An airship's fin stands on metal feet that lie on cloth patches on the hull. We need something soft to hold each foot down, 36 a year.

The foot's base plate is 160 mm long, 80 mm wide and 3 mm thick. Along one long side a lug stands up, and its bend ends 6 mm in from that edge. The patch is 500 mm square and the foot's length is centred on it. A fin weighs about 28 kg. Hanging straight down it pulls on six of these together. The patch is strong in its own plane, but a bond on it fails easily when peeled. The hull flexes, and the cold reaches -60 °C.

The pull is small: 28 × 9.81 ÷ 6 = 46 N each. The danger is peel, so the load has to enter the patch lying flat.

A strip of webbing, 50 mm wide and 1 mm thick, crosses the base plate lengthwise. At each end it drops 3 mm over a short ramp and runs on flat for 100 mm. These two tails are sewn to the patch, so a lift on the foot becomes shear in the stitches. Fitted, it spans 368 mm, which leaves 66 mm of patch beyond each end.

At 50 mm it fits on the 80 mm plate beside the lug, with 15 mm at each edge when centred. Webbing is cut to length from the roll, follows the hull as it flexes, and needs no tool.

CAD program (build123d, mm):

```python
"""Fin strap. Holds a fin foot down on its patch."""

from math import cos, radians, tan
from build123d import *

WEBBING_W = 50
WEBBING_T = 1
FIN_STRAP_TAIL = 100
FIN_FOOT_L = 160
FIN_FOOT_T = 3


def folded(plane, points, thickness, radii):
    """Section of folded sheet from its middle line and the inside radii of its corners."""
    points = [Vector(p) for p in points]
    ways = [(b - a).normalized() for a, b in zip(points, points[1:])]
    lefts = [Vector(-w.Y, w.X) * thickness / 2 for w in ways]
    with BuildSketch(plane) as section:
        with BuildLine():
            for side in (1, -1):
                last = points[0] + lefts[0] * side
                for k, radius in enumerate(radii):
                    turn = radians(ways[k].get_angle(ways[k + 1]))
                    corner = points[k + 1] + (lefts[k] + lefts[k + 1]) * side / (1 + cos(turn))
                    reach = (radius + thickness * (ways[k].cross(ways[k + 1]).Z * side < 0)) * tan(turn / 2)
                    Line(last, corner - ways[k] * reach)
                    last = TangentArc(corner - ways[k] * reach, corner + ways[k + 1] * reach, tangent=ways[k]) @ 1
                Line(last, points[-1] + lefts[-1] * side)
            for k in (0, -1):
                Line(points[k] + lefts[k], points[k] - lefts[k])
        make_face()
    return section.sketch


span = FIN_FOOT_L
rise = FIN_FOOT_T
tails = [FIN_STRAP_TAIL] * 2

t, x = WEBBING_T / 2, span / 2 + WEBBING_T
with BuildPart() as strap:
    line = [(-x - rise - tails[0], t), (-x - rise, t), (-x, rise + t), (x, rise + t), (x + rise, t), (x + rise + tails[1], t)]
    extrude(folded(Plane.XZ, line, WEBBING_T, [WEBBING_T] * 4), amount=WEBBING_W / 2, both=True)

result = strap.part
```
